An encoder's light source and circuit board have to be held round a spinning glass disc, beside a warm, greased bearing. Datum: the foot, on the rear bracket; + rearward, x and y seen from the rear.

- Bracket: boss 31 across, up to +3.6, with a 21 opening; peg hole 2.0 at (0, 18); M2.5 threads at radius 21, at 0, 120 and 240°
- Cover gasket: rubber, on the bracket outside 49 across, up to +0.7 before the cover squeezes it
- Hub 12.4 across, up to +9.3, then a flange 16 across; disc 29 across, from +10.5 to +11.5
- Gap shim between bearing and hub: 14 across, from +2.0 to +2.9 at its thickest
- LED: can 4.7, flange 5.4 x 0.6 seated at +6.3, at radius 12, 180°; its leads go to a two-pin header at radius 19.5, seat at +8.0
- Board: underside at +14.0, screwed through to the bracket; guide hole 2.3 at (0, 18); notch 11 wide beyond y = -18.5
- A five-wire ribbon, 5.8 wide, must roll freely at the notch as the cover closes
- The disc-to-mask gap is 0.1 and must hold when hot
- Bearing oil must stay off the glass
- 100,000 a year

The board's height sets the 0.1 gap, so the material must barely move with heat. PPS with 40% glass grows about 0.02 over the 14 mm posts for 60 K, much as the metal parts beside it do, and oil doesn't harm it. One moulding combines all the jobs.

A round shroud of 31.15 bore fits over the bracket's boss and goes on up round the disc. Three posts carry the board, and the screws run through them, so the plastic is only squeezed. A deck 1.3 thick at 6.3 seats the LED from below, in a 4.9 hole.

In the middle a sleeve of 13 bore stands 0.3 off the hub from 3.2 to 8.8, a long narrow gap against oil. A peg under the foot clocks the holder to the bracket. One on top, with two cheeks that rise through the notch, leads the board onto the header's pins. Between those cheeks lies a chute 7.6 wide for the ribbon.

CAD program (FreeCAD, mm):

```python
"""Optics holder. Dust shroud round the disc, with the LED's socket and three posts for the board. It stands on z = 0; +z is to the rear.
Names that end in _AT, _END or _ENDS are stations behind the motor's mounting face, where the foot lies at 76."""

import FreeCAD as App
import Part
from FreeCAD import Vector
from math import atan2, cos, degrees, radians, sin, sqrt, tan

BRACKET_END = 75.2
SMALL_HOLE = 2.9
CORE_DRAFT = 4
MOULD_DRAFT = 0.5
DEEP_DRAFT = 1
LEAD_IN = 0.3
ROOT_R = 0.5
REAR_BOSS_D = 31
REAR_STEP_H = 0.8
TRACK_R = 12
OPTICS_TURN = 180
HUB_D = 12.4
ENCODER_BOARD_AT = 90
HARNESS_NOTCH = (11, 18.5)
HOLDER_AT, HOLDER_WALL, HOLDER_PLAY, DECK_AT = BRACKET_END + REAR_STEP_H, 1.3, 0.15, 82.3
SLEEVE_GAP, SLEEVE_WALL, SLEEVE_ENDS = 0.3, 1, (79.2, 84.8)  # gap seal round the hub; the gap shim in front of it throws off the bearing's oil
POST_R = 21
POST_D = 5.2
PEG_R = 18
PEG_D = 1.9
PEG_COLUMN = 2.6
PEG_H = 1.5
GUIDE_H = 3.4
LED_D = 4.7
LED_PLAY = 0.2
LED_PITCH = 2.54
LED_PIN = 0.64
LED_PIN_R = 19.5
LED_HEADER_AT = 84
LED_HEADER_BODY = 2.5
CHUTE_W, CHUTE_WALL, CHUTE_ROOF, CHUTE_L = 7.6, 1.6, 24.4, 7
GASKET_T = 1.5
ORIGIN, X, Y, Z = Vector(0, 0, 0), Vector(1, 0, 0), Vector(0, 1, 0), Vector(0, 0, 1)


def slope(angle, depth):
    return depth * tan(radians(angle))


def turned(point, angle):
    a = radians(angle)
    return point[0] * cos(a) - point[1] * sin(a), point[0] * sin(a) + point[1] * cos(a)


def half_section(*points):
    """A closed outline of (radius, z), to be revolved."""
    corners = [Vector(r, 0, z) for r, z in points]
    return Part.Face(Part.makePolygon(corners + corners[:1]))


def rectangle(x0, y0, x1, y1):
    return [((x0, y0), None), ((x1, y0), None), ((x1, y1), None), ((x0, y1), None)]


def swing(a, b):
    """Counterclockwise angle from a to b."""
    return degrees(atan2(a.cross(b).z, a.dot(b))) % 360


def arc(start, centre, angle):
    middle, end = (centre + App.Rotation(Z, a).multVec(start - centre) for a in (angle / 2, angle))
    return Part.Arc(start, middle, end).toShape()


def enclosed(faces):
    """The solid within the faces."""
    solid = Part.makeSolid(Part.makeShell(faces))
    if solid.Volume < 0:
        solid.reverse()
    return solid


def drafted(sides, height, taper):
    """A prism on z = 0 that narrows upwards; its reentrant corners grow round.
    The sides run counterclockwise, each as (start, centre of its arc), with None for the centre of a straight one."""
    inset, up = slope(taper, height), Vector(0, 0, height)
    feet = [Vector(start[0], start[1], 0) for start, _ in sides]
    centres = [None if c is None else Vector(c[0], c[1], 0) for _, c in sides]
    count = len(sides)

    def normal(i, point):
        if centres[i] is None:
            return (feet[(i + 1) % count] - feet[i]).cross(Z).normalize()
        return (point - centres[i]).normalize()

    faces, bottom, top = [], [], []
    arrive, leave = [], []  # upper ends of the sides before and after each corner
    rounds = []  # upper edge of each corner that grows round
    for i, foot in enumerate(feet):
        before, after = normal(i - 1, foot), normal(i, foot)
        if before.cross(after).z > 0:
            corner = foot + up - (before + after) * (inset / (1 + before.dot(after)))
            arrive.append(corner)
            leave.append(corner)
            rounds.append([])
        else:
            arrive.append(foot + up - before * inset)
            leave.append(foot + up - after * inset)
            angle = swing(after, before)
            faces.append(Part.makeLine(foot, leave[i]).revolve(foot, Z, angle))
            rounds.append([arc(leave[i], foot + up, angle)])
    for i, centre in enumerate(centres):
        j = (i + 1) % count
        top += rounds[i]
        if centre is None:
            faces.append(Part.Face(Part.makePolygon([feet[i], feet[j], arrive[j], leave[i], feet[i]])))
            bottom.append(Part.makeLine(feet[i], feet[j]))
            top.append(Part.makeLine(leave[i], arrive[j]))
        else:
            angle = swing(feet[i] - centre, feet[j] - centre)
            faces.append(Part.makeLine(feet[i], leave[i]).revolve(centre, Z, angle))
            bottom.append(arc(feet[i], centre, angle))
            top.append(arc(leave[i], centre + up, swing(leave[i] - centre - up, arrive[j] - centre - up)))
    faces += [Part.Face(Part.Wire(bottom)), Part.Face(Part.Wire(top))]
    return enclosed(faces)


HOLDER_H, DECK = ENCODER_BOARD_AT - HOLDER_AT, DECK_AT - HOLDER_AT
HOLDER_BORE, SLEEVE_BORE = REAR_BOSS_D + HOLDER_PLAY, HUB_D + 2 * SLEEVE_GAP
TRACK, LED_HEADER_PLACE = (turned((r, 0), OPTICS_TURN) for r in (TRACK_R, LED_PIN_R))
LEAD_ROOM = (LED_PIN_R + 1.5, LED_PITCH + 3)  # how far out it reaches, and how wide
ROOT_INSET = ROOT_R / cos(radians(MOULD_DRAFT)) + slope(MOULD_DRAFT, DECK - ROOT_R)  # from the wall's foot to the flat of the deck


def room_wall(foot, inward):
    """Section of the room's wall: the drafted line, and the round at its root."""
    a = radians(MOULD_DRAFT)

    def on_round(angle):
        return foot + inward * (ROOT_INSET - ROOT_R * cos(angle)) + Z * (DECK - ROOT_R + ROOT_R * sin(angle))

    spring, middle = on_round(a), on_round(radians(45))
    end = foot + inward * ROOT_INSET + Z * DECK
    return [Part.makeLine(foot, spring), Part.Arc(spring, middle, end).toShape()]


def holder_skirt_room():
    """Room under the holder: for the bracket's boss, the LED's leads, and the gasket under the harness chute."""
    radius, reach, half = HOLDER_BORE / 2 + slope(MOULD_DRAFT, DECK), LEAD_ROOM[0], LEAD_ROOM[1] / 2
    mouth = sqrt(radius**2 - half**2)
    middle = (mouth + reach) / 2
    left, right = Vector(mouth, half, 0), Vector(mouth, -half, 0)
    far_left, far_right = Vector(middle, half, 0), Vector(middle, -half, 0)
    to_axis, to_right = left * (-1 / radius), Y * -1
    round_boss, round_corner = swing(left, right), swing(to_axis, to_right)
    up, inset = Z * DECK, Y * ROOT_INSET

    # the boss's room, with the near half of the leads' room
    faces = [e.revolve(ORIGIN, Z, round_boss) for e in room_wall(left, to_axis)]
    faces += [e.revolve(left, Z, round_corner) for e in room_wall(left, to_axis)]
    faces += [e.revolve(right, Z, round_corner) for e in room_wall(right, Y)]
    faces += [e.extrude(X * (middle - mouth)) for e in room_wall(left, to_right) + room_wall(right, Y)]
    bottom = [
        arc(left, ORIGIN, round_boss),
        Part.makeLine(right, far_right),
        Part.makeLine(far_right, far_left),
        Part.makeLine(far_left, left),
    ]
    top = [
        arc(left + to_axis * ROOT_INSET + up, up, round_boss),
        arc(right + inset + up, right + up, round_corner),
        Part.makeLine(right + inset + up, far_right + inset + up),
        Part.makeLine(far_right + inset + up, far_left - inset + up),
        Part.makeLine(far_left - inset + up, left - inset + up),
        arc(left + to_axis * ROOT_INSET + up, left + up, round_corner),
    ]
    end = room_wall(far_left, to_right)
    end.append(Part.makeLine(far_left - inset + up, far_right + inset + up))
    end += reversed(room_wall(far_right, Y))
    end.append(Part.makeLine(far_right, far_left))
    faces += [Part.Face(Part.Wire(edges)) for edges in (bottom, top, end)]
    room = enclosed(faces)

    # the far half of the leads' room
    shrunk = slope(MOULD_DRAFT, DECK)
    leads = Part.makeWedge(mouth, 0, -half, shrunk - half, mouth + shrunk, reach, DECK, half, half - shrunk, reach - shrunk)
    leads = leads.rotated(ORIGIN, X, 90)
    leads = leads.makeFillet(ROOT_R, [e for e in leads.Edges if all(v.Z > DECK - 0.01 for v in e.Vertexes)])
    leads = leads.common(Part.makeBox(reach, 2 * half + 2, DECK + 2, Vector(middle, -half - 1, -1)))
    room = room.fuse(leads).removeSplitter().rotated(ORIGIN, Z, OPTICS_TURN)

    sleeve_r, sleeve_h = SLEEVE_BORE / 2 + SLEEVE_WALL + 0.1, DECK_AT - SLEEVE_ENDS[0]
    room = room.cut(Part.makeCone(sleeve_r - slope(DEEP_DRAFT, sleeve_h), sleeve_r, sleeve_h, Vector(0, 0, DECK - sleeve_h)))
    gasket_half = CHUTE_WALL + 0.5
    gasket = drafted(rectangle(-CHUTE_W, -CHUTE_ROOF - gasket_half, CHUTE_W, -CHUTE_ROOF + gasket_half), GASKET_T, CORE_DRAFT)
    return room.fuse(gasket)


def post_holes():
    holes = []
    for angle in (0, 120, 240):
        x, y = turned((POST_R, 0), angle)
        holes.append(Part.makeCone(SMALL_HOLE / 2 + slope(MOULD_DRAFT, HOLDER_H), SMALL_HOLE / 2, HOLDER_H, Vector(x, y, 0)))
    return Part.makeCompound(holes)


def peg(height):
    tip = PEG_D / 2 - slope(DEEP_DRAFT, height)
    outline = half_section((0, 0), (PEG_D / 2, 0), (tip, height - LEAD_IN), (tip - LEAD_IN, height), (0, height))
    return outline.revolve(ORIGIN, Z, 360)


lean, deck_top, seat = slope(DEEP_DRAFT, HOLDER_H), DECK + HOLDER_WALL, LED_HEADER_AT - HOLDER_AT

# outline of the shroud, its posts on their ribs, and the column of the pegs
shroud_r, post_r, column_r = HOLDER_BORE / 2 + HOLDER_WALL + lean, POST_D / 2 + lean, PEG_COLUMN / 2 + lean
rib = (HOLDER_WALL + lean) / 2
rib_start, rib_end = sqrt(shroud_r**2 - rib**2), POST_R - sqrt(post_r**2 - rib**2)
outline = []
for angle in (0, 120, 240):
    outline += [
        (turned((rib_start, -rib), angle), None),
        (turned((rib_end, -rib), angle), turned((POST_R, 0), angle)),
        (turned((rib_end, rib), angle), None),
        (turned((rib_start, rib), angle), (0, 0)),
    ]
column_y = (shroud_r**2 + PEG_R**2 - column_r**2) / (2 * PEG_R)
column_x = sqrt(shroud_r**2 - column_y**2)
outline[4:4] = [((column_x, column_y), (0, PEG_R)), ((-column_x, column_y), (0, 0))]
holder = drafted(outline, HOLDER_H, DEEP_DRAFT)

# tower for the LED's header
tower_half = LEAD_ROOM[1] / 2 + HOLDER_WALL
tower = drafted(rectangle(0, -tower_half, LEAD_ROOM[0] + HOLDER_WALL, tower_half), seat + LED_HEADER_BODY, MOULD_DRAFT)
additions = [tower.rotated(ORIGIN, Z, OPTICS_TURN)]

# chute in which the harness's loop rolls as the cover closes; its cheeks rise through the board's notch
for start, foot, top in ((HOLDER_BORE / 2 - 1, 0, HOLDER_H), (HARNESS_NOTCH[1] + 1.5, HOLDER_H, HOLDER_H + GUIDE_H)):
    shrunk = slope(MOULD_DRAFT, foot)
    half = CHUTE_WALL / 2 - shrunk
    for x in (-(CHUTE_W + CHUTE_WALL) / 2, (CHUTE_W + CHUTE_WALL) / 2):
        cheek = drafted(rectangle(x - half, shrunk - CHUTE_ROOF - HOLDER_WALL, x + half, shrunk - start), top - foot, MOULD_DRAFT)
        additions.append(cheek.translated(Vector(0, 0, foot)))
roof_half = (CHUTE_W + CHUTE_WALL) / 2
roof = drafted(rectangle(-roof_half, -CHUTE_ROOF - HOLDER_WALL, roof_half, -CHUTE_ROOF), CHUTE_L, MOULD_DRAFT)
lip = [e for e in roof.Edges if e.CenterOfMass.z > CHUTE_L - 0.01 and e.CenterOfMass.y > -CHUTE_ROOF - 0.1]
additions.append(roof.makeChamfer(2 * LEAD_IN, lip))
holder = holder.multiFuse(additions).removeSplitter()

holder = holder.cut(holder_skirt_room())
bore_h = HOLDER_H - deck_top
bore = Part.makeCone(HOLDER_BORE / 2 - slope(MOULD_DRAFT, bore_h), HOLDER_BORE / 2, bore_h, Vector(0, 0, deck_top))
bore = bore.makeFillet(ROOT_R, [e for e in bore.Edges if all(v.Z < deck_top + 0.01 for v in e.Vertexes)])
holder = holder.cut(bore)
holder = holder.fuse(Part.makeCylinder(LED_D / 2 + HOLDER_WALL, 1.6, Vector(*TRACK, deck_top))).removeSplitter()
holder = holder.cut(Part.makeCylinder((LED_D + LED_PLAY) / 2, HOLDER_H, Vector(*TRACK, 0)))

# sleeve that seals the optics from the bearing
sleeve = Part.makeCylinder(SLEEVE_BORE / 2 + SLEEVE_WALL, SLEEVE_ENDS[1] - HOLDER_AT - deck_top, Vector(0, 0, deck_top))
holder = holder.fuse(sleeve).removeSplitter()
sleeve_l = SLEEVE_ENDS[1] - SLEEVE_ENDS[0]
holder = holder.cut(Part.makeCone(SLEEVE_BORE / 2, SLEEVE_BORE / 2 + slope(MOULD_DRAFT, sleeve_l), sleeve_l, Vector(0, 0, SLEEVE_ENDS[0] - HOLDER_AT)))

length, width = LED_HEADER_BODY + 0.1, 2 * LED_PITCH + 0.1
header = Part.makeBox(length, width, LED_HEADER_BODY, Vector(-length / 2, -width / 2, 0))
length, width = 2 * LED_PIN, LED_PITCH + 2 * LED_PIN
header = header.fuse(Part.makeBox(length, width, seat - DECK, Vector(-length / 2, -width / 2, DECK - seat)))
header.Placement = App.Placement(Vector(*LED_HEADER_PLACE, seat), App.Rotation(Z, OPTICS_TURN))
holder = holder.cut(header)

# one peg clocks it to the bracket; the other, with the cheeks, leads the board onto the LED's pins
clocking_peg = peg(PEG_H).rotated(ORIGIN, X, 180).translated(Vector(0, PEG_R, 0))
guide_peg = peg(GUIDE_H).translated(Vector(0, PEG_R, HOLDER_H))
holder = holder.multiFuse([clocking_peg, guide_peg])
holder = holder.cut(post_holes())

result = holder.removeSplitter()
Part.show(result)
```
